Heights count from the quill's lower end, with the quill up.
- Carries a drilling spindle and feeds it 280 mm down.
- Slides in a 75 mm bore that reaches from -36 to 264 mm.
- A pinion (module 2, 19 teeth, 44 mm wide) drives it; its axis lies 52 mm to the right, at 96 mm. With the quill up, the pinion's tooth gap toward the rack points 7 degrees below level.
- A fixed key on the left, 11.9 mm wide and 18.9 mm high, centred at 64 mm, stops it turning and ends the stroke.
- Bearings inside: 6007 at 10 to 24 mm, 51107 at 27 to 39, 51106 at 369 to 380, 6006 at 383 to 396. A seal of 62 mm sits below them. The spindle between is 33 mm thick.
- Thrust 8 kN upward, 10 kN in overload. The thrust bearings need grease from outside; two ducts for it open into the bore on the left, at 33 and 94.5 mm.
- 300 a year.

At full stroke the quill must still be guided. With a length of 398 mm, 154 mm of it stays in the bore.

I turn it from 42CrMo4, cut the rack into its own wall, nitride it and grind the outside and the seats. Nitriding gives hard teeth and a hard sliding face with little distortion, which suits a long tube.

Only the thrust bearings meet shoulders. They lie 0.25 mm clear of the wall, and the radial bearings' outer rings float, so thrust cannot reach them. The bore between is 38 mm.

The key's slot is 12 mm wide, 5 mm deep and 299 mm long: stroke plus key. Two 3 mm holes lead grease to the thrust bearings: the lower one meets its duct with the quill up, the upper one with the quill fully down.

The rack has to run to the top, because the pinion is there at full stroke. That leaves only 3 mm of wall behind the tooth gaps at the 6006. I accept it, as that bearing carries no thrust and the pinion never presses there: the highest tooth that it loads lies beside the 51106, with 6.75 mm of wall behind the gaps.

The part in CadQuery (millimetres):

```python
"""Quill. z = 0 is the lower end of the bore in which it slides; the quill's own lower end lies at z = 36."""

from math import pi, radians, tan
import cadquery as cq

LOOSE = 0.25
RUN = 0.05
EASY = 0.01
PRESSURE_ANGLE = 20
BACKLASH = 0.05
BEARING = {"6006": (30, 55, 13), "6007": (35, 62, 14), "51106": (30, 47, 11), "51107": (35, 52, 12)}
OIL_HOLE = 3
ARM_Z = 920
WAY_LOW = 260
RACK_MODULE = 2
HEAD_Z = 1028
DOVETAIL_Z = ARM_Z + WAY_LOW - HEAD_Z
QUILL_D, QUILL_LOW, QUILL_TOP, STROKE, QUILL_RACK, QUILL_STOP_Z = 75, 36, 434, 280, 33, 100
NOSE_THRUST_Z = 63
TAIL_THRUST_Z = 405
TAIL_BEARING_Z = 419
SPACER_H = 3
QUILL_BORE = 38
QUILL_SLOT = 5
RING_RELIEF = 2
QUILL_DUCTS = NOSE_THRUST_Z + BEARING["51107"][2] / 2, TAIL_THRUST_Z + BEARING["51106"][2] / 2
QUILL_TONGUE = (12, 19)
QUILL_TEETH = 19
TRAVERSE_TEETH = 20
HUB_Z = DOVETAIL_Z - RACK_MODULE * TRAVERSE_TEETH / 2
LEVER_ANGLE = 7
RACK_RUN_OUT = 5
PER_QUILL_MM = 360 / (pi * RACK_MODULE * QUILL_TEETH)


def boss(d, z0, z1):
    """A cylinder from z0 to z1."""
    return cq.Workplane("XY", origin=(0, 0, z0)).circle(d / 2).extrude(z1 - z0)


def rack_gaps(plane, first, count, width):
    """Tooth gaps along x of the plane, whose x axis is the pitch line; the teeth point to its +y."""
    module, slope = RACK_MODULE, tan(radians(PRESSURE_ANGLE))
    half = (pi / 2 + BACKLASH) * module / 2
    low, high = -1.25 * module, 1.5 * module
    flanks = [(-half - high * slope, high), (-half - low * slope, low), (half + low * slope, low), (half + high * slope, high)]
    comb = [(first + k * pi * module + u, v) for k in range(count) for u, v in flanks]
    outline = [*comb, (comb[-1][0], high + 1), (comb[0][0], high + 1)]
    return plane.polyline(outline).close().extrude(width / 2, both=True)


def quill_gaps():
    """The height of the rack's first gap, and their number."""
    step = pi * RACK_MODULE
    first = HUB_Z - LEVER_ANGLE / PER_QUILL_MM - 3.5 * step
    return first, int((QUILL_TOP - first) / step) + 1


def quill_seats():
    """The four bearings' bores, as (diameter, from, to). Only the thrust bearings meet a shoulder, and they lie clear of the wall;
    the radial bearings' outer rings float."""
    zs = (QUILL_LOW, NOSE_THRUST_Z - SPACER_H + RING_RELIEF, NOSE_THRUST_Z + BEARING["51107"][2], TAIL_THRUST_Z, TAIL_BEARING_Z - RING_RELIEF, QUILL_TOP)
    return [(BEARING[number][1] + play, zs[k], zs[k + 1])
            for k, number, play in ((0, "6007", EASY), (1, "51107", 2 * LOOSE), (3, "51106", 2 * LOOSE), (4, "6006", EASY))]


(first, count), seats = quill_gaps(), quill_seats()

quill = boss(QUILL_D - RUN, QUILL_LOW, QUILL_TOP)
for seat in ((QUILL_BORE, QUILL_LOW, QUILL_TOP), *seats):
    quill = quill.cut(boss(*seat))
quill = quill.faces("<Z or >Z").edges().chamfer(1)

# The rack: a flat at the tooth tips, then the gaps
rack_low = first - RACK_RUN_OUT
flat = (
    cq.Workplane("XY", origin=(QUILL_RACK + RACK_MODULE, 0, rack_low))
    .box(QUILL_D, 2 * QUILL_D, QUILL_TOP - rack_low, centered=(False, True, False))
)
gaps = rack_gaps(cq.Workplane("ZX", origin=(QUILL_RACK, 0, 0)), first, count, QUILL_D)

# The key's slot and the grease holes, opposite the rack
slot = (
    cq.Workplane("YZ", origin=(QUILL_SLOT - QUILL_D / 2, 0, QUILL_STOP_Z + STROKE / 2))
    .slot2D(STROKE + QUILL_TONGUE[1], QUILL_TONGUE[0], 90)
    .extrude(-QUILL_SLOT)
)
ducts = (
    cq.Workplane("YZ")
    .pushPoints([(0, z) for z in QUILL_DUCTS])
    .circle(OIL_HOLE / 2)
    .extrude(-QUILL_D)
)

result = quill.cut(flat).cut(gaps).cut(slot).cut(ducts)
```
